- Job: stiffen the 3 mm side wall of a tracked robot's hull where the running gear is mounted. One per side, 120 a year.
- Datum: x from the robot's rear, z from the floor, in mm.
- Drive housing at (143, 100): pilot 81.95, seal ring 92 outside, four M8 on a 74 square. Belly at z = 50.
- Round posts of 20 at (260, 147), (420, 135), (600, 135), (780, 135), (844, 90); of 25 at (506, 321), (770, 292). Square post of 25 at (809, 227). Each is drawn against the wall by an M10 bolt and needs side support.
- Arm-stop pins of 12 at (460, 135), (640, 135), (820, 135), (870, 121).
- Idler axle's head of 25 slides from x = 1003 to 1045 at z = 227; M8 bolts at (1029, 200) and (1029, 254).
- Spring rail, z = 200 to 206, x = 317 to 947: four springs of 920 N, 23 out from the wall.
- Cover brackets: M5 pairs, 20 apart upright, at (230, 185), (620, 302), (860, 275).

The brief is a scatter of points that must hold their places on a thin wall. I make one flat plate of 6 mm S235, laser-cut and welded to the hull side. A full sheet would add weight between the points, so I join them with bars 30 wide and put discs of 52 round the posts.

Each post stands in a socket as deep as the plate, 20.2 or 25.3 across for the round ones, so side loads go into the plate's edge and the M10 bolt only pulls. Round the 20.2 sockets 16 mm of plate remain.

At the drive the plate widens to a pad of 124 x 110 with its lower edge on the belly line. The seal ring reaches down to z = 54, so it lies wholly on the pad. A bar runs behind the whole spring rail and gives its weld a land. A slot 27 wide clears the idler axle's head. The M5 holes are tapped after cutting: 6 mm gives 7.5 threads, where the wall alone gives fewer than four. The plate is flat, so one drawing serves both sides.

CAD program (build123d, mm):

```python
"""Track frame. Doubles the hull side under the drive, the pivots and the spring rail.
Drawn lying flat: x is the brief's x, y is the brief's z, and z runs through the plate's thickness"""

import math
from collections import namedtuple
from build123d import *

RIGHT, LEFT = -1, 1
SIDES = (RIGHT, LEFT)
PITCH = {3: 0.5, 4: 0.7, 5: 0.8, 6: 1, 8: 1.25, 10: 1.5, 12: 1.75}
CLEAR = {3: 3.4, 4: 4.5, 5: 5.5, 6: 6.6, 8: 9, 10: 11, 12: 13.5}
LENGTH = 1200
FENDER = [(0, 199), (485, 432), (1102, 363), (LENGTH, 279)]
BRACKETS = [(230, 124), (620, 115), (860, 115)]
BRACKET_PITCH = 20
PLATE = 6
BELLY_Z = 50
SPROCKET, IDLER, PEAK, CARRIER = (143, 100), (1029, 227), (506, 321), (770, 291.8)
ROAD_WHEELS = [(x, 74) for x in (335, 515, 695, 929)]
ARM_REACH = 85
Arm = namedtuple("Arm", "name way drop swing rebound")  # rebound: the angle from its pivot to its rebound pin
TRAILING, LEADING = Arm("Swing arm", -1, 61, 19, 0), Arm("Front arm", 1, 16, 19.5, 50)
ARMS = [TRAILING, TRAILING, TRAILING, LEADING]
PIVOTS = [(x - arm.way * ARM_REACH, z + arm.drop) for (x, z), arm in zip(ROAD_WHEELS, ARMS)]
REBOUND_AT = 40
REBOUND_D = 12
RAIL_Z = 200
TENSION_POST = (IDLER[0] - 220, IDLER[1])
POST = 25
TAKE_UP = 16
RUN_BACK = 26
KEEPER_PITCH = 54
AXLE_HEAD = 25
FRAME_POST = (260, 147)  # the rearmost post
POSTS = [*PIVOTS, PEAK, CARRIER, TENSION_POST, FRAME_POST]
MOTOR_PITCH = 74


def polar(d, angles):
    return [(d / 2 * math.cos(math.radians(a)), d / 2 * math.sin(math.radians(a))) for a in angles]


def square_of(pitch, centre=(0, 0)):
    return [(centre[0] + a * pitch / 2, centre[1] + b * pitch / 2) for a in SIDES for b in SIDES]


def outline(points, bevel=False, rounds=()):
    """A polygon; a third number rounds (or bevels) that corner. The corners in rounds are rounded in either case."""
    if sum(a[0] * b[1] - a[1] * b[0] for a, b in zip(points, [*points[1:], points[0]])) < 0:
        points = points[::-1]
    with BuildSketch() as sketch:
        Polygon(*[p[:2] for p in points], align=None)
        for x, y, size in (p for p in points if len(p) == 3):
            corner = sketch.vertices().sort_by_distance((x, y, 0))[0]
            (chamfer if bevel else fillet)(corner, size)
        for x, y, radius in rounds:
            fillet(sketch.vertices().sort_by_distance((x, y, 0))[0], radius)
    return sketch.sketch


def discs(d, spots):
    with BuildSketch() as sketch:
        with Locations(*spots):
            Circle(d / 2)
    return sketch.sketch


def window(length, width, spots, radius=4):
    with BuildSketch() as sketch:
        with Locations(*spots):
            RectangleRounded(length, width, radius)
    return sketch.sketch


def bars(width, *chains):
    """Round-ended bars along chains of points."""
    with BuildSketch() as sketch:
        for chain in chains:
            for a, b in zip(chain, chain[1:]):
                with Locations(((a[0] + b[0]) / 2, (a[1] + b[1]) / 2)):
                    SlotCenterToCenter(math.dist(a, b), width, rotation=math.degrees(math.atan2(b[1] - a[1], b[0] - a[0])))
    return sketch.sketch


def pierce(sketch, on=Plane.XY, reach=20):
    extrude(on * sketch, reach, both=True, mode=Mode.SUBTRACT)


def height_at(a, b, x):
    return a[1] + (b[1] - a[1]) * (x - a[0]) / (b[0] - a[0])


Drilling = namedtuple("Drilling", "at along d depth tap tap_depth pitch sink", defaults=(0, 0, 0, 0))


def tapped(on, spots, size, depth, through=False, pitch=0):
    pitch = pitch or PITCH[size]
    depth += 2 * pitch * through
    return [Drilling(on.from_local_coords(p), -on.z_dir, round(size - pitch, 1), depth + 2.5 * pitch, size, depth, pitch) for p in spots]


def drill(holes):
    """Cuts drilled holes with their points; threads are plain, at the major diameter."""
    tools = []
    for hole in holes:
        r, wide = hole.d / 2, (hole.tap or hole.d) / 2
        mouth = [(hole.sink / 2, 0), (wide, hole.sink / 2 - wide)] if hole.sink else [(wide, 0)]
        thread = [(wide, hole.tap_depth), (r, hole.tap_depth)] if hole.tap else []
        section = [(0, 0), *mouth, *thread, (r, hole.depth), (0, hole.depth + r * math.tan(math.radians(31)))]
        tool = Solid.revolve((Plane.XZ * outline(section)).face(), 360, Axis.Z)
        tools.append(Plane(hole.at, z_dir=hole.along) * tool)
    add(tools, mode=Mode.SUBTRACT)


def top(z):
    return Plane.XY.offset(z)


def fender_height(x):
    return height_at(*(FENDER[:2] if x < FENDER[1][0] else FENDER[1:3]), x)


BRACKET_FEET = [(x, fender_height(x) - drop) for x, drop in BRACKETS]
BRACKET_SCREWS = [(x, z + s * BRACKET_PITCH / 2) for x, z in BRACKET_FEET for s in SIDES]
MOTOR_SPOTS = square_of(MOTOR_PITCH, SPROCKET)
KEEPER_SPOTS = [(IDLER[0], IDLER[1] + s * KEEPER_PITCH / 2) for s in SIDES]
IDLER_SLOT = [(IDLER[0] - RUN_BACK, IDLER[1]), (IDLER[0] + TAKE_UP, IDLER[1])]
REBOUND_PINS = [(x + dx, z + dz) for (x, z), (dx, dz) in zip(PIVOTS, polar(2 * REBOUND_AT, [arm.rebound for arm in ARMS]))]
FRAME_HOLES = tapped(top(PLATE), BRACKET_SCREWS, 5, PLATE, through=True)

rail = [(ROAD_WHEELS[0][0] - 15, RAIL_Z + 3), (ROAD_WHEELS[-1][0] + 15, RAIL_Z + 3)]
with BuildPart() as frame:
    sketch = bars(30, [SPROCKET, FRAME_POST, PIVOTS[0], REBOUND_PINS[2], PIVOTS[3], REBOUND_PINS[3], rail[1]], [*rail, IDLER_SLOT[0]],
                  [PIVOTS[2], TENSION_POST, CARRIER, BRACKET_FEET[1], PEAK, rail[0], FRAME_POST, BRACKET_FEET[0]], [TENSION_POST, BRACKET_FEET[2]])
    sketch += bars(KEEPER_PITCH + 24, IDLER_SLOT) + discs(52, POSTS) + discs(44, BRACKET_FEET + rail) + window(124, 110, [(SPROCKET[0], BELLY_Z + 55)], 12)
    extrude(sketch, PLATE)
    pierce(discs(82.4, [SPROCKET]) + discs(CLEAR[8], MOTOR_SPOTS + KEEPER_SPOTS) + bars(AXLE_HEAD + 2, IDLER_SLOT) + discs(REBOUND_D + 0.3, REBOUND_PINS))
    pierce(discs(20.2, [*PIVOTS, FRAME_POST]) + discs(POST + 0.3, [PEAK, CARRIER]) + window(POST + 0.5, POST + 0.5, [TENSION_POST], 0.5))
    drill(FRAME_HOLES)

result = frame.part
```
